Three cleaning tools on a floor robot are each driven by a small motor through a flat reduction gear. This part holds the motor and the gears.

Datum: centre of the motor's face, x along the train, z into the gears.

1. Motor: 6.4 mm pilot, two M3 threads 17 mm apart across x.
2. Double gears, 32.5 mm across, turn on 2.5 mm pins at x 19.95 and 39.9. Their undersides are at z 2.2 and 6.7.
3. Output at x 59.85: a 5 × 8 × 4 bush with its inner end at z 5.8, and a 32.5 mm gear whose top is at z 15.2.
4. A cover closes the gears at z 15.6, and holds the far ends of the pins and the output's ball bearing. It has 2.2 mm screws at (6, ±15.6) and (72.85, −15.4).
5. Two pillars for 2.9 mm screws, at x −18.5 and 82.85, end at z 5.4.
6. Output torque peaks at 0.75 N m. Hair and damp are near.
7. Yearly need: 180,000.

Gear centres matter most here, so motor pilot, pin holes and bush seat all lie in one moulding. ABS shrinks little and holds them. The load on the mounts is small: 0.75 N m over the 101 mm between pillars is 7.4 N.

The case is an injection-moulded tub, 1.8 mm thick, whose outline wraps the gears like a taut band. That keeps it narrow round the motor and leaves about 0.5 mm round the gear tips. It opens toward the cover, so every gear drops in from one side and no slide is needed.

Bosses rise to 0.1 mm under each double gear and grip the pins with 0.02 mm of interference. The output's boss holds the bush the same way, but its draft raises the interference from 0.02 mm at the mouth to 0.09 mm at the floor. The cover's screw bosses are cored from below to avoid sink marks. Two ears, 2.2 mm thick, sit on the pillars.

CAD program (build123d, mm):

```python
"""Gear case."""

import math
from build123d import *

LEFT, RIGHT = 1, -1
SIDES = (LEFT, RIGHT)
DRAFT = 0.6
WALL, THIN = 2.2, 1.8
CLEAR = 3.3
SMALL_PILOT = 1.75
SMALL_BOSS = 5
PRESS = 0.04
MODULE = 0.7
PINION_TEETH, WHEEL_TEETH = 12, 45
STAGE = MODULE * (PINION_TEETH + WHEEL_TEETH) / 2
TRAIN = 3 * STAGE
LEVELS = (2.2, 6.7, 11.2)                               # gear planes, from the motor's face
CASE_DEPTH, CASE_R, CASE_NOSE_R = 15.6, 18.7, 14.2
GEAR_PIN = 2.5
PIN_SEAT = 0.7
MOTOR_HOLES = 17
MOTOR_PILOT = 6.4
BOX_SCREWS = [(6, 15.6), (6, -15.6), (TRAIN + 13, -15.4)]
BOX_EARS, BOX_EAR_LEVEL = [(-18.5, 0), (TRAIN + 23, 0)], 3.2
SPINDLE_BUSH = (5, 8, 4)


def outline(*corners):
    """A face through corners (x, y), or (x, y, radius) where it is rounded."""
    face = Face(Wire.make_polygon([corner[:2] for corner in corners]))
    for x, y, *radius in corners:
        if radius and radius[0]:
            face = face.fillet_2d(radius[0], [face.vertices().sort_by_distance((x, y, 0))[0]])
    return face if face.normal_at().Z > 0 else -face


def rect(x0, x1, y0, y1, radius=0):
    return outline((x0, y0, radius), (x1, y0, radius), (x1, y1, radius), (x0, y1, radius))


def disc(diameter, at=(0, 0)):
    return Face(Wire.make_circle(diameter / 2, Plane((*at, 0))))


def filled(edges):
    """The face inside a loop of lines and arcs, looking up."""
    plain = [Edge.make_line(e @ 0, e @ 1) if (e @ 0.5 - (e @ 0 + e @ 1) / 2).length < 1e-5
             else Edge.make_three_point_arc(e @ 0, e @ 0.5, e @ 1) for e in edges]
    face = Face(Wire(plain))
    return face if face.normal_at().Z > 0 else -face


def stroke(width, *points):
    """A band with round ends along a line of points."""
    if len(points) == 2:
        a, b = map(Vector, points)
        return Plane((a + b) / 2, x_dir=b - a, z_dir=(0, 0, 1)).location * wrap((-(b - a).length / 2, width / 2), ((b - a).length / 2, width / 2))
    return filled(Wire.make_polygon(points, close=False).offset_2d(width / 2).edges())


def wrap(*circles):
    """The outline of a band drawn taut round circles (x, radius) on the x axis."""
    spot = lambda circle, angle: (circle[0] + circle[1] * math.cos(angle), circle[1] * math.sin(angle))
    angles = [math.acos((a[1] - b[1]) / (b[0] - a[0])) for a, b in zip(circles, circles[1:])]
    arc = lambda circle, a, b: Edge.make_three_point_arc(spot(circle, a), spot(circle, (a + b) / 2), spot(circle, b))
    edges = [arc(circles[0], angles[0], 2 * math.pi - angles[0]), arc(circles[-1], -angles[-1], angles[-1])]
    for side in SIDES:
        edges += [Edge.make_line(spot(a, side * t), spot(b, side * t)) for a, b, t in zip(circles, circles[1:], angles)]
        edges += [arc(circle, side * a, side * b) for circle, a, b in zip(circles[1:], angles, angles[1:])]
    return filled(edges)


def prism(sketch, start, end, draft=DRAFT, on=Plane.XY):
    """A sketch extruded from one height to another; it narrows by the draft on the way."""
    solid = Solid.extrude(Pos(0, 0, start) * sketch.face(), (0, 0, end - start))
    if draft:
        walls = [face for face in solid.faces() if abs(face.normal_at().Z) < 1e-6]
        solid = solid.draft(walls, Plane((0, 0, start), z_dir=(0, 0, end - start)), draft)
    return on.location * solid


def turned(*profile, at=(0, 0)):
    """A profile of (radius, height) points, revolved about an upright axis."""
    section = Face(Wire.make_polygon([(0, r, z) for r, z in profile]))
    return Pos(*at) * Solid.revolve(section, 360, Axis.Z)


def pad(sketch, start, end, draft=DRAFT, on=Plane.XY):
    add(prism(sketch, start, end, draft, on))


def pocket(sketch, start, end, draft=DRAFT, on=Plane.XY):
    add(prism(sketch, start, end, draft, on), mode=Mode.SUBTRACT)


def bosses(points, diameter, start, end, draft=DRAFT, on=Plane.XY):
    add([prism(disc(diameter, at), start, end, draft, on) for at in points])


def holes(points, diameter, start, end, draft=0, on=Plane.XY):
    add([prism(disc(diameter, at), start, end, draft, on) for at in points], mode=Mode.SUBTRACT)


def pilot(at, diameter, mouth, bottom):
    """A blind hole for a thread-forming screw, with a lead-in."""
    way, r = math.copysign(1, bottom - mouth), diameter / 2
    return turned((0, mouth), (r + 0.3, mouth), (r + 0.03, mouth + way * 0.4), (r + 0.03 - 0.009 * abs(bottom - mouth), bottom), (0, bottom), at=at)


def pilots(points, diameter, mouth, bottom):
    add([pilot(at, diameter, mouth, bottom) for at in points], mode=Mode.SUBTRACT)


CASE_CIRCLES = ((0, CASE_NOSE_R), (STAGE, CASE_R), (TRAIN, CASE_R))
IDLERS = [(STAGE, 0), (2 * STAGE, 0)]
MOTOR_SCREWS = [(0, side * MOTOR_HOLES / 2) for side in SIDES]


def gear_tub(circles, depth, screws, idlers):
    """The tub of a gear train, with the motor's seat, the gear pins' seats and the cover's bosses."""
    pad(wrap(*circles), depth, 0)
    pocket(wrap(*[(x, r - THIN) for x, r in circles]), depth, THIN)
    bosses(screws, SMALL_BOSS + 0.2, depth, 0)
    pilots(screws, SMALL_PILOT, depth, depth - 5.6)
    holes(screws, 2.6, 0, depth - 7, DRAFT)
    for at, level in zip(idlers, LEVELS):
        bosses([at], 5.6, THIN, level - 0.1)
    holes(idlers, GEAR_PIN - PRESS / 2, PIN_SEAT, depth)
    holes([(0, 0)], MOTOR_PILOT + 0.1, 0, THIN)
    holes(MOTOR_SCREWS, 3.2, 0, THIN)


with BuildPart() as case:
    gear_tub(CASE_CIRCLES, CASE_DEPTH, BOX_SCREWS, IDLERS)
    for (x, y), root in zip(BOX_EARS, (-CASE_NOSE_R + 1, TRAIN + CASE_R - 1)):
        pad(stroke(8, (x, y), (root, y)) & rect(*sorted((root, x + 2 * (x - root))), -5, 5), BOX_EAR_LEVEL, BOX_EAR_LEVEL + WALL, 0)
        pad(rect(root, root + math.copysign(1.4, x), -4, 4), BOX_EAR_LEVEL + WALL, CASE_DEPTH)
    holes(BOX_EARS, CLEAR, 0, CASE_DEPTH)
    bosses([(TRAIN, 0)], SPINDLE_BUSH[1] + 3.6, THIN, THIN + SPINDLE_BUSH[2])      # the seat of the spindle's bush
    holes([(TRAIN, 0)], SPINDLE_BUSH[1] - PRESS / 2, THIN + SPINDLE_BUSH[2], THIN, 0.51)

result = case.part
```
